An operator's panel needs a small housing for two bought instruments, between two button boxes whose inner edges are 228 mm apart. Datum: the middle of the front face, seen by the operator.

- Load display: cut-out 68 × 36 mm, frame 74 × 44 mm, 45 mm deep.
- Pressure gauge: 42 mm hole, rim 52 mm, 28 mm deep.
- The back is a fixed tray of 4 mm sheet, 157.4 mm wide and 103.4 mm high, with 28 mm side lips. Each lip has two M4 threads, 54 mm apart and 18 mm in front of the back's rear face.
- A plug module on the back's inner face stands 30 mm forward, in the band from 22 to 48 mm above the middle.
- The housing comes off to the front. Only 24 V inside; workshop dust.
- 40 a year.

This is a light cover that only carries two instruments, so 2 mm DC01 sheet is enough, laser-cut and folded into an open tray. Ears on the end flanges reach over the corners, but don't close them alone: with side flanges that end at the bends, a 2 mm slot stays beside each ear and a 4 mm notch at each front corner, and dust gets in. So the side flanges run on by 1.8 mm at each end alongside the ears, which leaves 0.2 mm, less than the 0.3 mm round the back. The four notches are filled with weld and ground flush.

The outside is 162 × 108 mm, which slips over the back and leaves 33 mm to the button box on each side. At 60 mm deep it takes the 45 mm display with room for its wires.

The display sits 30 mm left of the middle and the gauge 46 mm right. That leaves 13 mm between their rims and about 9 mm to the nearest side. Both lie on the centre line, so the display's body ends 18 mm above it and passes below the plug module.

Four 4.5 mm holes in the sides meet the lips' threads. The front stays free of screws, and the box pulls straight off.

The part in build123d (millimetres):

```python
"""Gauge box. The origin is the middle of the front face; x points to the operator's left, y up and z to the back."""

from collections import namedtuple
from build123d import *

CLEAR = {4: 4.5, 5: 5.5, 6: 6.6, 8: 9, 10: 11, 12: 13.5, 16: 17.5, 20: 22}
Case = namedtuple("Case", "width height depth")
GAUGE_BOX = Case(162, 108, 60)
BOX_T = 2
BOX_SCREW_IN = 18
EAR_GAP = 0.2  # between a side flange and the ear beside it
METER_AT, METER_CUT, GAUGE_AT, GAUGE_HOLE = (-30, 0), (68, 36), (46, 0), 42
UP = (0, 0, 1)
RIGHT = (1, 0, 0)
FAR = (0, 1, 0)
ON_Z = (Align.CENTER, Align.CENTER, Align.MIN)
UNDER_Z = (Align.CENTER, Align.CENTER, Align.MAX)
SIDES = (-1, 1)


def at(x, y, z, way=UP, along=None):
    """A place whose z points the given way."""
    return Location(Plane((x, y, z), x_dir=along or (FAR if abs(way[0]) == 1 else RIGHT), z_dir=way))


def drilled(d, depth):
    Cylinder(d / 2, depth, align=UNDER_Z, mode=Mode.SUBTRACT)


def outline(points, radii=None, plane=Plane.XY):
    """A polygon; radii rounds the corners that it numbers."""
    with BuildSketch(plane) as sketch:
        with BuildLine():
            Polyline(*points, close=True)
        make_face()
        for k, r in (radii or {}).items():
            fillet(sketch.vertices().sort_by_distance((*points[k], 0))[0], r)
    return sketch.sketch


def folded(points, t, r, plane):
    """The section of a bent sheet: the points run along its outside, which lies on their right."""
    path = [Vector(*p) for p in points]
    normals = [(b - a).normalized().rotate(Axis.Z, 90) for a, b in zip(path, path[1:])]
    normals = [normals[0], *normals, normals[-1]]
    inner = [p + (m + n) * (t / (1 + m.dot(n))) for p, m, n in zip(path, normals, normals[1:])]
    bends = range(1, len(path) - 1)
    return outline([(p.X, p.Y) for p in path + inner[::-1]], {**{k: r + t for k in bends}, **{2 * len(path) - 1 - k: r for k in bends}}, plane)


def corner_welds(case, t):
    """The weld that fills the four notches where the bends meet, ground flush with them."""
    bend = 2 * t
    with BuildPart() as part:
        Box(case.width, case.height, bend + t, align=ON_Z)
        fillet(part.faces().sort_by(Axis.Z)[0].edges(), bend)
        Box(case.width - 2 * bend, case.height, bend + t, align=ON_Z, mode=Mode.SUBTRACT)
        Box(case.width, case.height - 2 * bend, bend + t, align=ON_Z, mode=Mode.SUBTRACT)
    return part.part


def tray(case, t):
    """A sheet tray, open toward +z; the two end flanges have ears over the corners, and the sides run on to EAR_GAP from them."""
    w, h, bend = case.width / 2, case.height / 2, 2 * t
    with BuildPart() as part:
        extrude(folded([(-w, case.depth), (-w, 0), (w, 0), (w, case.depth)], t, t, Plane.XZ), amount=h - bend, both=True)
        extrude(folded([(-h, case.depth), (-h, 0), (h, 0), (h, case.depth)], t, t, Plane.YZ), amount=w - bend, both=True)
        with Locations(*[(0, s * (h - t / 2), bend + t) for s in SIDES]):
            Box(case.width, t, case.depth - bend - t, align=ON_Z)
        with Locations(*[(s * (w - t / 2), 0, bend + t) for s in SIDES]):
            Box(t, 2 * (h - t - EAR_GAP), case.depth - bend - t, align=ON_Z)
        add(corner_welds(case, t))
    return part.part


def box_screws(case, x):
    """The four screws that hold a box on its back, x from its middle."""
    return [at(s * x, k * case.height / 4, case.depth - BOX_SCREW_IN, (s, 0, 0)) for s in SIDES for k in SIDES]


def control_box(case):
    with BuildPart() as part:
        add(tray(case, BOX_T))
        with Locations(box_screws(case, case.width / 2)):
            drilled(CLEAR[4], BOX_T)
    return part.part


with BuildPart() as part:
    add(control_box(GAUGE_BOX))
    with Locations((-METER_AT[0], METER_AT[1], 0)):
        Box(*METER_CUT, BOX_T, align=ON_Z, mode=Mode.SUBTRACT)
    with Locations((-GAUGE_AT[0], GAUGE_AT[1], BOX_T)):
        drilled(GAUGE_HOLE, BOX_T)

result = part.part
```
